- The pivot on which one mower blade swings freely under its spinning disc.
- Datum: the disc's flat underside. An M4 thread goes through the disc, which is 4 mm thick, and the screw comes from below with a 7.6 mm head.
- The blade is 1 mm thick, hardened, with an 8.4 mm eye.
- The screw must be fully tight while the blade stays free, even with grass juice dried on it.
- At 4000 rpm the blade pulls outward with about 40 N. It also swings back whenever it hits a stone.
- It is replaced along with worn blades.
- 300 a year.

A tight screw and a free blade need a shoulder taller than the blade. The sleeve stands 1.7 mm above its flange, so a 1 mm blade keeps 0.7 mm of play, enough for some dried juice. The screw clamps the sleeve against the disc and never the blade.

The sleeve's 8 mm diameter leaves 0.4 mm in the eye. The blade's pull presses on it with only 40 N / (8 x 1 mm) = 5 MPa. The flange is 12 mm across and 1.2 mm thick, and overlaps the eye by at least 1.6 mm, so the blade can't slip over it. The bore is 4.2 mm, close round the M4 screw.

It is turned from 303 stainless, drilled and parted off in one go, then tumbled and passivated. Plain steel would rust to the blade over winter.

The model, in OpenSCAD:

```openscad
// Blade washer. Its shoulder is taller than the blade, which stays free when the screw is tight.
// z = 0 is the blade's underside, drawn 0.1 over the flange; the disc's underside lies above it, at z = CUT_DISC_Z.

$fn = 96;

CUT_DISC_Z = 1.6;
BLADE_WASHER = [12, 1.2, 8, -0.1];  // flange, its thickness, sleeve, flange top
BORE = 4.2;

BLADE_WASHER_Z = BLADE_WASHER[3] - BLADE_WASHER[1];
BLADE_BUSH = [
    [BORE / 2, BLADE_WASHER_Z],
    [BLADE_WASHER[0] / 2, BLADE_WASHER_Z],
    [BLADE_WASHER[0] / 2, BLADE_WASHER[3]],
    [BLADE_WASHER[2] / 2, BLADE_WASHER[3]],
    [BLADE_WASHER[2] / 2, CUT_DISC_Z],
    [BORE / 2, CUT_DISC_Z]
];

rotate_extrude()
    polygon(BLADE_BUSH);
```
